Inside the hand control of a rope crane, one part holds the electronics and the plastic shells to the load-carrying shaft. The datum is the shaft's axis; x points to the display.

- Below lies the shaft's 42 mm collar. Its M20 end passes up through the part.
- Above, a steel cup with a 34 mm foot is tightened on that thread with 60 N m and clamps the part.
- The part must not turn on the shaft, because a travel sensor at (0, 28) looks down at a magnet in the grip. A hand sensor sits at (-42, 0). Both have M12 x 1 threads.
- A 90 x 48 mm circuit board, centred at (0, -46), has M3 fixings on 80 x 38 mm.
- Two shells, with a 187 mm recess, are joined by four screws on a 172 mm circle, starting at 22.5 degrees.

The load itself bypasses this part. 100 a year.

All the fixings point the same way, so a flat disc does the job: 6061-T6, 5 mm thick and 186 mm across, laser-cut and black anodised. It drops into the shells' recess with 0.5 mm all round.

The centre hole is 20.5 mm. Tightening with 60 N m clamps with about 15 kN. On the area left under the cup's foot that is roughly 33 MPa, which this alloy bears without creeping loose as a plastic would.

Two M4 screws, 33 mm apart, key the disc to the shaft's collar, so the sensor stays over its magnet. They lie partly under the cup's foot, and are therefore countersunk.

Both sensors screw straight into M12 x 1 threads, where 5 mm gives five turns, so their height can be adjusted before locking. Four M3 threads hold the board. Four 4.5 mm holes let the shell screws pass through and clamp the disc between the shells.

The model, in build123d:

```python
"""Handle chassis."""

import math
from build123d import *

def sin(degrees):
    return math.sin(math.radians(degrees))


def cos(degrees):
    return math.cos(math.radians(degrees))


def polar(radius, degrees):
    return radius * cos(degrees), radius * sin(degrees)


def bolt_circle(diameter, count, start=0):
    return [polar(diameter / 2, start + 360 * k / count) for k in range(count)]


def grid(xs, ys):
    return [(x, y) for x in xs for y in ys]


def around(centres, points):
    return [(x + u, y + v) for x, y in centres for u, v in points]


CLEAR = {3: 3.4, 4: 4.5, 5: 5.5, 6: 6.6, 8: 9, 10: 11, 12: 13, 16: 17.5, 20: 22}
CHASSIS_D = 186
CHASSIS_T = 5
SHELL_SCREWS = bolt_circle(172, 4, 22.5)
SHAFT_STUD = 20
CHASSIS_SCREWS = bolt_circle(33, 2)  # they key the chassis to the shaft, and so the grip sensor to its magnet
HALL_AT = (0, 28)
EYE_AT = (-42, 0)
HANDLE_BOARD_AT = (0, -46)
HANDLE_BOARD_HOLES = grid((-40, 40), (-19, 19))
DOWN = (Align.CENTER, Align.CENTER, Align.MAX)


def on_top(points, z):
    return [Pos(x, y, z) for x, y in points]


def cut_holes(points, diameter):
    with Locations(*points):
        Circle(diameter / 2, mode=Mode.SUBTRACT)


def countersink(places, size):
    """For the head of ISO 10642."""
    with Locations(*places):
        Cone(size / 2, 1.12 * size, 0.62 * size, align=DOWN, mode=Mode.SUBTRACT)


with BuildPart() as chassis:
    with BuildSketch():
        Circle(CHASSIS_D / 2)
        for points, diameter in (([(0, 0)], SHAFT_STUD + 0.5), ([HALL_AT, EYE_AT], 12), (SHELL_SCREWS + CHASSIS_SCREWS, CLEAR[4]), (around([HANDLE_BOARD_AT], HANDLE_BOARD_HOLES), 3)):
            cut_holes(points, diameter)
    extrude(amount=CHASSIS_T)
    countersink(on_top(CHASSIS_SCREWS, CHASSIS_T), 4)

result = chassis.part
```
